The front cover closes the second stage of a side channel blower and carries the shaft's front bearing. Datum: shaft axis and impeller mid-plane, z forward, angles anticlockwise from the right, seen from the front.

- Impeller: 324 mm diameter, blade faces at z 25, carried slightly forward by heat and pressure; turns anticlockwise. Inside 237 mm its disc reaches only z 3.2, and its 46 mm hub z 15.
- Housing: 360 mm bore, joint at z 28.4, seven M6 screws on 378 mm from 270°. Its channel is 56 mm wide on a 300 mm circle and ends in half-rounds centred 25.7° each side of 218.6°. Its 50 mm outlet leaves to the left, 36 mm below the axis.
- Bearing: 62 × 16 mm, rear face z 26.
- Shaft seal: 52 × 7 mm, rear face z 18.5.
- Bearing cap: 96 mm, at z 45.25, which is 0.25 mm off the cover so that its 62 mm spigot clamps the bearing, four M6 on 82 mm from 38.6°.
- Mounting plate: z 56, 110 mm hole, three M10 on 240 mm from 38.6°.

Loads are 50 kPa, 110 °C and the blower's 620 N. Quantity: 3,000 a year.

Pressure over the 360 mm bore pushes the cover off with π × 0.18² × 50,000 = 5.1 kN, and the same piece must hold a bearing true to a narrow gap. At 3,000 a year, a die casting in A380 gives the channel, ribs and fins in one shot. The fits, joint and gap face are then turned and the holes drilled.

The face beside the blades is turned to z 25.5. That leaves a gap of 0.5 mm when cold, because heat and pressure carry the impeller forward. A short spigot centres the cover in the housing with 0.06 mm of radial play.

The channel's crown is at z 46 under a 4 mm wall, so it stays behind the mounting plate. Three groups of six ribs tie the hub to the channel, and 56 radial fins shed heat. The three pads are cored from both sides to avoid thick metal, and have 16 mm of M10 thread. A raised arrow shows the direction of rotation, but it lies 96 mm from the axis and the mounting plate, whose hole has a radius of 55 mm, hides it. Inside that hole the cover shows only a ring 7 mm wide round the bearing cap, 18 mm behind the plate's rear face, which is too narrow and deep for an arrow that can be read. The bearing cap's designer is therefore asked for a second arrow on the cap's flat front, which shows through the hole: a quarter turn anticlockwise on a 20 mm radius, raised 0.8 mm. The cover's own arrow serves until the plate is on.

CAD program (CadQuery, mm):

```python
"""Front cover."""

from math import cos, radians, sin, tan
import cadquery as cq

WALL = 4
DRAFT = 1.5
STOCK = 0.6
PITCH = {6: 1, 10: 1.5}
CLEAR = {6: 6.6}
IMPELLER_HALF = 25
GAP = 0.4
CHANNEL_R, CHANNEL_HALF, CHANNEL_Z = 150, 28, 18
LAND_R, LAND, SPIGOT_R, SPIGOT_L, RIM_PLAY = 116.5, IMPELLER_HALF + GAP, 180, 3, 0.06  # the rim spigots are H7/f7
FRONT_LAND = LAND + 0.1  # heat and pressure carry the impellers forward, so the front gap is the wider one
JOINT = LAND + SPIGOT_L
BOLTS, BOLT_R, LUG_TOP = 7, 189, 36
STEP = 360 / BOLTS
STRIPPER1, STRIPPER2 = 270, 270 - STEP
BOLT_ANGLES = [STRIPPER1 + k * STEP for k in range(BOLTS)]
SEAL_R = 26
THROAT_R = 23
BOSS_Z = 16.5
FRONT_SEAL_Z = 18.5
BEARING_R = 31
BEARING_Z = 26
PAD_ANGLE, PAD_R, PAD_TOP, PAD_THREAD = STRIPPER2 - 180, 120, 56, 16
PAD_ANGLES = [PAD_ANGLE + 120 * k for k in range(3)]
COVER_FINS, RIB_PITCH, EJECTOR_R, EJECTOR_FINS = 56, 23, 159, (3.5, 9.5, 15.5, 24.5)
CAP_SEAT = 45
CAP_R = 48
CAP_SCREW_R = 41
CAP_SCREW_ANGLES = [PAD_ANGLE + 90 * k for k in range(4)]
RING_FLAT = 195.5


def polar(r, angle):
    return cq.Vector(r * cos(radians(angle)), r * sin(radians(angle)), 0)


COVER_JOINT = [(LAND_R, 24), (LAND_R, FRONT_LAND), (SPIGOT_R - RIM_PLAY, FRONT_LAND), (SPIGOT_R - RIM_PLAY, JOINT), (218, JOINT), (218, 24)]
THROAT = [(0, -70), (THROAT_R, -70), (THROAT_R, 60), (0, 60)]
TURNED = [THROAT, COVER_JOINT, [(0, 47), (CAP_R + 0.8, 47), (CAP_R + 0.8, CAP_SEAT), (BEARING_R, CAP_SEAT), (BEARING_R, BEARING_Z),
                                (SEAL_R + 0.4, BEARING_Z), (SEAL_R, BEARING_Z - 1), (SEAL_R, FRONT_SEAL_Z), (0, FRONT_SEAL_Z)]]


def outline(points):
    """A face through (x, y) corners; a third number rounds that corner."""
    corners = [p[:2] for p in points]
    s = cq.Sketch().polygon(corners + corners[:1])
    for p in points:
        if len(p) > 2:
            s = s.vertices(cq.selectors.NearestToPointSelector(p[:2])).fillet(p[2]).reset()
    return s


def turned(points, angle=360):
    return cq.Workplane("XZ").placeSketch(outline(points)).revolve(angle, (0, 0, 0), (0, 1, 0))


def drafted(points, root, tip, angle=DRAFT):
    """The outline, drawn from z = root up to z = tip and narrowing on the way."""
    return cq.Workplane(origin=(0, 0, root)).placeSketch(outline(points)).extrude(tip - root, taper=angle)


def peg(r, root, tip, angle=DRAFT):
    """A round boss or core pin that has the radius r at its tip."""
    return turned([(0, root), (r + abs(tip - root) * tan(radians(angle)), root), (r, tip), (0, tip)])


def around(part, angles, r=0):
    """Copies of the part, moved out by r and turned about the z axis."""
    places = [cq.Location((0, 0, 0), (0, 0, 1), a) * cq.Location((r, 0, 0)) for a in angles]
    return cq.Workplane(obj=cq.Compound.makeCompound([part.val().moved(place) for place in places]))


def drilled(d, depth):
    """The room that a drill leaves."""
    return turned([(0, 0.3), (d / 2, 0.3), (d / 2, -depth), (0, -depth)])


def tapped(d, depth):
    """The room that a drill and a tap leave."""
    core, floor = round(d - PITCH[d], 1) / 2, depth + 2 * PITCH[d]
    return turned([(0, 0.3), (d / 2, 0.3), (d / 2, -depth), (core, -depth), (core, -floor), (0, -floor - core * tan(radians(20)))])


def core_pin(d, depth):
    """Tapered lead that the die casts where a hole is drilled."""
    return peg(d / 2 - 0.3 - depth * tan(radians(DRAFT)), 1, -depth)


def channel(half):
    """The side channel, or its wall, from z = 0 to its crown; it ends in a dome each side of the stripper."""
    mouth = half + CHANNEL_Z * tan(radians(1.2))
    flank = [(mouth, 0), (half - 0.6, CHANNEL_Z + half, half - 1)]
    dome = turned([(0, 0), *flank, (0, flank[1][1])], 180)
    section = [(CHANNEL_R + x, *rest) for x, *rest in flank] + [(CHANNEL_R - x, *rest) for x, *rest in reversed(flank)]
    return (
        turned(section, 360 - STEP)
        .union(dome.rotate((0, 0, 0), (0, 0, 1), 180).translate((CHANNEL_R, 0, 0)))
        .union(dome.translate((CHANNEL_R, 0, 0)).rotate((0, 0, 0), (0, 0, 1), -STEP))
        .rotate((0, 0, 0), (0, 0, 1), STRIPPER2 + STEP / 2)
    )


def cover_shell(centre):
    """The shallow half of a stage, before its channel is hollowed; centre is its section inside the seal land."""
    face, joint = LAND - STOCK, JOINT - STOCK
    return (
        channel(CHANNEL_HALF + WALL)
        .cut(cq.Workplane().box(500, 500, 2 * JOINT))
        .union(turned([(112, 6, 3), (116, face), (SPIGOT_R + STOCK, face), (SPIGOT_R + 0.8, joint), (185, joint), (184.8, JOINT + WALL), (176, JOINT + WALL), (175.8, LAND + WALL), *centre]))
    )


hub = [(122.7, LAND + WALL), (122, PAD_TOP - 1, 1), (118.5, PAD_TOP - 1, 1), (115.8, 33, 30), (108.6, 10, 2), (69.8, 10, 2), (69, 38, 2), (CAP_R + 0.5, 38, 1), (CAP_R + 0.2, CAP_SEAT + STOCK),
       (BEARING_R - 0.3, CAP_SEAT + STOCK), (BEARING_R - 0.8, BEARING_Z + STOCK), (SEAL_R - 0.4, BEARING_Z + STOCK), (SEAL_R - 0.7, FRONT_SEAL_Z + STOCK),
       (THROAT_R - 0.4, FRONT_SEAL_Z + STOCK), (THROAT_R - STOCK, BOSS_Z), (34.5, BOSS_Z, 6), (35.2, 40, 1), (44.5, 40, 1), (44.8, 34), (65, 34, 1), (65.8, 6, 3)]

fin = drafted([(PAD_R, -1.7), (190, -1.7), (190, 1.7), (PAD_R, 1.7)], JOINT + 0.5, PAD_TOP).intersect(
    turned([(PAD_R - 1, JOINT), (184.7, JOINT), (184, PAD_TOP - 1.5, 21), (PAD_R - 1, PAD_TOP - 1.5)]).rotate((0, 0, 0), (0, 0, 1), 180)
)

rib_row = cq.Workplane(origin=((35 + 120) / 2, 0, 8)).rarray(1, RIB_PITCH, 1, 6).rect(120 - 35, 3.8).extrude(PAD_TOP - 8, taper=1)
# the post's web is bent, so it is drawn as two straight halves that overlap
post = (
    peg(4.2, 8, PAD_TOP, 0.7)
    .union(drafted([(-1, -11), (4, -13), (1.8, 1.3), (-1, 1.3)], 8, 35, 0.7))
    .union(drafted([(-1, -1.3), (1.8, -1.3), (4, 13), (-1, 11)], 8, 35, 0.7))
)
ribs = (
    around(rib_row, PAD_ANGLES)
    .union(around(post, [a + 60 for a in PAD_ANGLES], 68))
    .intersect(turned([(46, 36), (46, CAP_SEAT - 0.5), (CAP_R + 1, CAP_SEAT - 0.5), (CAP_R + 1.4, 55), (78, 54.5, 80), (119, 42.5), (118, 33), (110.5, 8.5), (67.5, 8.5), (67, 36)]))
)

pad = drafted([(109.5, -12.6, 3), (122, -12.6), (146.5, -9, 7), (146.5, 9, 7), (122, 12.6), (109.5, 12.6, 3)], 8, PAD_TOP, 1).cut(
    turned([(110.5, 8), (150, 8), (150, JOINT), (116, JOINT)])
)

lug = drafted([(BOLT_R - 14, -10), (BOLT_R - 4, -10.5), (RING_FLAT, -6.5, 5), (RING_FLAT, 6.5, 5), (BOLT_R - 4, 10.5), (BOLT_R - 14, 10)], JOINT - STOCK, LUG_TOP)
rim_fin = drafted([(178, -1.3), (198, -1.3), (198, 1.3), (178, 1.3)], JOINT + 1, LUG_TOP + 1)

casting = (
    cover_shell(hub)
    .union(around(lug, BOLT_ANGLES))
    # ear over the outlet, in two halves that overlap at its bend
    .union(drafted([(-182, 12), (-200, 6, 3), (-200, -39.7), (-175.4, -39.7)], JOINT - STOCK, JOINT + WALL))
    .union(drafted([(-200, -30.8), (-200, -77, 3), (-164, -77), (-177.2, -30.8)], JOINT - STOCK, JOINT + WALL))
    .union(around(rim_fin, [STRIPPER2 - k * 360 / COVER_FINS for k in (2.5, 4.5, 5.5)]))
    .union(around(fin, [PAD_ANGLE + (k + 0.5) * 360 / COVER_FINS for k in range(COVER_FINS)]))
    .union(ribs)
    .union(around(pad, PAD_ANGLES))
    .union(around(peg(4.8, JOINT, PAD_TOP - 1), [PAD_ANGLE + way * k * 360 / COVER_FINS for k in EJECTOR_FINS for way in (-1, 1)], EJECTOR_R))
    .union(around(peg(6.3, 41, 28), CAP_SCREW_ANGLES, CAP_SCREW_R))
    .cut(channel(CHANNEL_HALF))
)

# the pads are cored from both sides
pad_core = peg(3.7, PAD_TOP, PAD_TOP - PAD_THREAD - 3, 0.8).union(peg(5, PAD_TOP, PAD_TOP - 1, 45))
for y, top in ((-8, 38), (0, 32), (8, 38)):
    pad_core = pad_core.union(peg(1.7, 5, top, 1).translate((-5.5, y, 0)))
pad_core = (
    pad_core
    .union(drafted([(8, -8, 2), (20, -6, 3), (20, 6, 3), (8, 8, 2)], 30, PAD_TOP - WALL))
    .union(peg(4, PAD_TOP, PAD_TOP - 0.6, 10).translate((15, 0, 0)))
)
casting = (
    casting
    .cut(around(pad_core, PAD_ANGLES, PAD_R))
    .cut(around(core_pin(6 - PITCH[6], 12).translate((0, 0, CAP_SEAT)), CAP_SCREW_ANGLES, CAP_SCREW_R))
    .cut(around(core_pin(CLEAR[6], 6).translate((0, 0, LUG_TOP)), BOLT_ANGLES, BOLT_R))
)

# arrow for the way of turning, seen until the mounting plate is on
arrow = (
    cq.Workplane(origin=(0, 0, 10))
    .moveTo(*polar(96.75, 86).toTuple()[:2])
    .threePointArc(polar(96.75, 98).toTuple()[:2], polar(96.75, 110).toTuple()[:2])
    .threePointArc((polar(96, 110) + polar(0.75, 200)).toTuple()[:2], polar(95.25, 110).toTuple()[:2])
    .threePointArc(polar(95.25, 98).toTuple()[:2], polar(95.25, 86).toTuple()[:2])
    .threePointArc((polar(96, 86) + polar(0.75, -4)).toTuple()[:2], polar(96.75, 86).toTuple()[:2])
    .close()
    .extrude(0.8)
)
barb = cq.Workplane(origin=(4.5, 0, 10)).slot2D(11, 1.6).extrude(0.8)
for angle in (-60, -120):
    arrow = arrow.union(barb.rotate((0, 0, 0), (0, 0, 1), 110 + angle).translate(polar(96, 110)))
casting = casting.union(arrow)

result = casting
for cut in TURNED:
    result = result.cut(turned(cut))
result = (
    result
    .cut(around(drilled(CLEAR[6], LUG_TOP - JOINT).translate((0, 0, LUG_TOP)), BOLT_ANGLES, BOLT_R))  # rim screws
    .cut(around(tapped(6, 12).translate((0, 0, CAP_SEAT)), CAP_SCREW_ANGLES, CAP_SCREW_R))  # cap screws
    .cut(around(tapped(10, PAD_THREAD).translate((0, 0, PAD_TOP)), PAD_ANGLES, PAD_R))  # mounting pads
)
```
